Each foot of a small skating robot rolls on one of these wheels, and a pawl keeps it from rolling back. Positions are along the axle, outward from the robot's middle.

The axle lies 12.7 mm above the floor. It is a 3 mm peg that starts from a 4 mm shoulder at 20.6; barbs at 26.95 hold whatever is on it. The leg's eye, 7.2 mm across, surrounds the shoulder out to 20.4. The leg's flat outer face is at 17.3. Another wheel, 25.4 mm across, turns 26.8 mm above this one.

The pawl's 2.2 mm wide blade rests on the rim, centred at 23.0. It must catch within 2.5 mm of rolling. When the drive stalls it holds about 1.5 N at mid-stroke; the robot weighs 0.54 N. The wheel must turn freely and come off by hand. Yearly need: 400,000.

Axle height fixes the diameter at 25.4 mm, which leaves 1.4 mm to the wheel above. The pawl sets the teeth: 36 of them give a pitch of π × 25.4/36 = 2.2 mm, inside the 2.5 mm allowed. They are 1.1 mm high, and the row under the blade runs from 18.8 to 24.5.

The leg's eye needs room inside the wheel. So the rim is hollow, 20.6 mm across, and a thin web near the outer face carries a 5.6 mm hub. The hub runs from 20.7 to 26.9 with a 3.15 mm bore, which leaves 0.15 mm of end float.

The tread is crowned by 1.2° each way from 24.5, so the wheel touches the floor at a known place and leaves the mould there. A smooth ring stands 0.25 mm proud of the back. Moulded ABS is tough enough for the pawl's knocks, and no slide is needed.

The part in FreeCAD (millimetres):

```python
"""Lower wheel."""

import FreeCAD as App
import Part
from FreeCAD import Vector
from math import asin, cos, degrees, radians, sin, tan

WALL = 1.3
DRAFT = 1.0
LEAD = 0.3  # lead-in on pegs, shafts and bores
SPIN = 0.15
FLOAT = 0.2  # end float
WHEEL_D = 25.4


def polar(radius, angle):
    return radius * cos(radians(angle)), radius * sin(radians(angle))


WHEEL_W, TREADS, TREAD_H, TREAD = 8.5, 36, 1.1, (1.4, 0.8)  # teeth: thickness at root and tip
WEB_DEPTH, BAND, BAND_H = 1.2, (1.7, 2.8), 0.7  # web and the band between the tooth rows, from the outer face
TREAD_CROWN, THRUST_RING = 1.2, 0.25  # a wheel runs on the crown of its tread; the smooth ring stands proud of its back, and here never reaches the leg, as the hub meets the axle's shoulder first
LOWER_FACE = 27.3
ANKLE_LAND = (19.6, 20.4)
AXLE_D = 3
JOURNAL_END = ANKLE_LAND[1] + FLOAT
WHEEL_HUB_D, WHEEL_HUB = 5.6, (JOURNAL_END + FLOAT / 2, 26.9)


def rise(length, angle=DRAFT):
    return abs(length) * tan(radians(angle))


def outline(points, z, inset=0):
    """A closed wire of straight sides through anticlockwise points, moved in by inset."""
    corners = [Vector(x, y, z) for x, y in points]
    moved = []
    for k, corner in enumerate(corners):
        come = (corner - corners[k - 1]).normalize()
        go = (corners[(k + 1) % len(corners)] - corner).normalize()
        inward = Vector(-come.y - go.y, come.x + go.x, 0).normalize()
        moved.append(corner + inward * (inset / cos(come.getAngle(go) / 2)))
    return Part.makePolygon(moved + [moved[0]])


def stack(points, levels):
    """An outline lofted through levels of (z, inset)."""
    return Part.makeLoft([outline(points, z, inset) for z, inset in levels], True, True)


def boss(d, root, tip, draft=DRAFT):
    """A round boss, d across at its tip."""
    return Part.makeCone(d / 2 + rise(tip - root, draft), d / 2, abs(tip - root),
                         Vector(0, 0, root), Vector(0, 0, 1 if tip > root else -1))


def bore(d, mouth, end, lead=LEAD):
    """A round hole with a lead-in at its mouth."""
    hole = Part.makeCylinder(d / 2, end - mouth, Vector(0, 0, mouth))
    return hole.fuse(Part.makeCone(d / 2 + lead, d / 2, lead, Vector(0, 0, mouth)))


def wheel_rim(face):
    """Two rows of teeth with a band between them, and the web."""
    tip, root = WHEEL_D / 2, WHEEL_D / 2 - TREAD_H
    flank = [(root, -TREAD[0] / 2), (tip, -TREAD[1] / 2), (tip, TREAD[1] / 2), (root, TREAD[0] / 2)]
    teeth = [polar(r, 360 * k / TREADS + degrees(asin(w / r))) for k in range(TREADS) for r, w in flank]
    back, parting = face - WHEEL_W, face - BAND[1]
    rim = stack(teeth, [(back, rise(parting - back, TREAD_CROWN)), (parting, 0), (face, rise(face - parting, TREAD_CROWN))])
    rim = rim.fuse(boss(2 * (root - FLOAT), back, back - THRUST_RING))
    rim = rim.fuse(boss(2 * (root + BAND_H), parting, face - BAND[0]))
    rim = rim.cut(boss(2 * (root - WALL), face, face - WEB_DEPTH, draft=10))
    return rim.cut(boss(2 * (root - WALL), back - THRUST_RING, face - WEB_DEPTH - WALL))


web = LOWER_FACE - WEB_DEPTH
wheel = wheel_rim(LOWER_FACE)
for end in WHEEL_HUB:
    wheel = wheel.fuse(boss(WHEEL_HUB_D, web - WALL / 2, end))
wheel = wheel.cut(bore(AXLE_D + SPIN, *WHEEL_HUB))

result = wheel.removeSplitter()
Part.show(result)
```
